Needed: 1,000 floating gears a year for the freewheel of a toy car. In drive, the gear links a 13-tooth pinion, 19.8 mm from its axis, with a 28-tooth gear 31.05 mm away; both have module 1.5, a 20° pressure angle and tips one module outside the pitch circle. When the car coasts, the gear shifts until it is 34.35 mm from the large gear. There it must be clear of that gear while still meshing with the pinion. A 13 mm hub sits on each face, and one key, 6 x 3 mm in section, passes through the centre of all three. The hubs float in slots 13.5 mm wide in two frames that stand 4.5 mm apart. A tooth carries 4.8 N at most.

Both centre distances fit 13 teeth, each with 0.3 mm over for the bearings' play. The tip radius is then 11.25 mm. With the large gear's 22.5 mm that makes 33.75 mm, so at 34.35 mm the teeth part by 0.6 mm.

The gear is laser-cut from 3 mm MDF, which leaves 0.75 mm to each frame. Its teeth start 7.9 mm from the axis, outside the 13.5 mm slots, so it can't slip out sideways.

The key's hole is 5.95 x 2.95 mm. A rib in each long side narrows it to 2.8 mm, and the ribs crush to hold key and gear together without glue.

Each tooth is loaded on one flank by the pinion and on the other by the large gear. At 4.8 N its 2.05 mm root sees about 8 MPa, well under the board's 23 MPa.

CAD program (CadQuery, mm):

```python
"""Idler."""

from math import acos, cos, degrees, pi, radians, sin, tan
import cadquery as cq

BOARD = 3  # set to each batch of board as measured: every slot follows it
PRESS = 0.05  # a slot's walls are this much closer than what is pressed into it
GRIP, RIB_R = 0.2, 2  # and its crush ribs this much: twice the laser's tolerance, without splitting the board
SLOT = BOARD - PRESS
RIB_PITCH = BOARD - GRIP + 2 * RIB_R
MODULE, PRESSURE_ANGLE, BACKLASH = 1.5, 20, 0.2
PINION_TEETH = 13  # pinion and idler
KEY_W = 6


def polar(radius, angle):
    return (radius * cos(radians(angle)), radius * sin(radians(angle)))


def mortise(width):
    """The hole for a tab or key of this width along x, with a crush rib in each long side."""
    ribs = cq.Workplane("XY").rarray(1, RIB_PITCH, 1, 2).circle(RIB_R).extrude(BOARD, both=True)
    return cq.Workplane("XY").rect(width - PRESS, SLOT).extrude(BOARD, both=True).cut(ribs)


def teeth_outline(teeth):
    """A spur gear with a tooth on +x; the flanks run radially below the base circle."""
    pitch_r = MODULE * teeth / 2
    base_r = pitch_r * cos(radians(PRESSURE_ANGLE))
    root_r, tip_r = pitch_r - 1.25 * MODULE, pitch_r + MODULE
    mid_r = pitch_r + MODULE / 4

    def involute(r):
        angle = acos(min(base_r / r, 1))
        return tan(angle) - angle

    def flank(r, tooth, side):
        half = (pi * MODULE - BACKLASH) / (4 * pitch_r) + involute(pitch_r) - involute(r)
        return polar(r, 360 * tooth / teeth + side * degrees(half))

    shape = cq.Workplane("XY").moveTo(*flank(root_r, 0, -1))
    for n in range(teeth):
        shape = (
            shape.lineTo(*flank(base_r, n, -1))
            .threePointArc(flank(mid_r, n, -1), flank(tip_r, n, -1))
            .threePointArc(polar(tip_r, 360 * n / teeth), flank(tip_r, n, 1))
            .threePointArc(flank(mid_r, n, 1), flank(base_r, n, 1))
            .lineTo(*flank(root_r, n, 1))
            .threePointArc(polar(root_r, 360 * (n + 0.5) / teeth), flank(root_r, n + 1, -1))
        )
    return shape.close()


gear = teeth_outline(PINION_TEETH).extrude(BOARD / 2, both=True)

result = gear.cut(mortise(KEY_W))
```
